A switch handle on the front of an indoor busway plug and the drive plate behind the cover turn together on this axle, 26 degrees to each side of level; 3,000 a year. From front to back it passes through the handle (2.5 mm), a washer (2 mm), the cover with its bearing plate (4.5 mm, of which the rear 3 mm carry the axle), a wave washer (1.5 mm as fitted), a second washer (2 mm) and the drive plate (4 mm), with bores of 10.2 mm in handle, bearing and drive plate. Separate spacers already clamp handle and drive plate together, their 8 mm screw heads lie 15 mm above and below the axis, and a 200 N pull on the handle with 338 N at the drive plate loads the bearing with 393 N.

This axle only has to guide and retain, since the spacers do the clamping. So it is a headed pin with a groove for a bought clip: no thread that could work loose as the handle swings. It is turned from free-cutting steel, which needs no welding here, and zinc-plated.

The 10 mm shank runs with 0.2 mm of play in its bores. The load on it is small. The drive plate's 338 N acts 7 mm behind the middle of the bearing, and 338 x 7 / 98 = 24 MPa. In the 3 mm bearing plate the pressure is 393 / (10 x 3) = 13 MPa.

The stack is 16.5 mm thick, and head and groove stand 16.9 mm apart. The 0.4 mm to spare keeps the pin from binding the handle. The groove is 1.1 mm wide and 8 mm in diameter, with 2 mm of shank beyond it to back the clip. The head is 18 mm across, 2 mm clear of the screw heads, and only 1.5 mm high.

The model, in FreeCAD:

```python
"""Pivot pin."""

import FreeCAD as App
import Part
from FreeCAD import Vector

T = 1.5                                     # sheet, and its inside bend radius
HANDLE_T = 2.5
PIVOT_D, PIVOT_HEAD = 10, (18, 1.5)
PLAY = 0.2
DRIVE_T = 4
DOUBLER_T = 3
WASHER_T, WAVE = 2, (18, 10.5, 1.5)         # the room that a DIN 137 A10 fills: it is 0.8 thick, and 2 high when free
DRIVE_Y = T + DOUBLER_T + WAVE[2] + WASHER_T        # front face of the drive bracket
SPACER_L = WASHER_T + DRIVE_Y
GROOVE_W, PIN_END = 1.1, 2                  # for DIN 6799 clips; what stands beyond the groove
CLIPS = {10: (8, 16, 1), 8: (7, 14, 0.9), 5: (4, 9, 0.7)}     # by shaft: groove, outside, thickness
PIVOT_GRIP = HANDLE_T + SPACER_L + DRIVE_T + 2 * PLAY
PIVOT_L = PIVOT_GRIP + GROOVE_W + PIN_END


def clip_groove(shape, d, z, width=GROOVE_W):
    """For a DIN 6799 clip, upward from z."""
    groove, outside, _ = CLIPS[d]
    ring = Part.makeCylinder(outside / 2, width, Vector(0, 0, z))
    ring = ring.cut(Part.makeCylinder(groove / 2, width, Vector(0, 0, z)))
    return shape.cut(ring)


pin = Part.makeCylinder(PIVOT_HEAD[0] / 2, PIVOT_HEAD[1])
pin = pin.fuse(Part.makeCylinder(PIVOT_D / 2, PIVOT_L, Vector(0, 0, -PIVOT_L))).removeSplitter()
ends = sorted([e for e in pin.Edges if isinstance(e.Curve, Part.Circle)], key=lambda e: e.CenterOfMass.z)
pin = pin.makeChamfer(0.6, [ends[0], ends[-1]])
pin = clip_groove(pin, PIVOT_D, -PIVOT_GRIP - GROOVE_W)

result = pin
Part.show(result)
```
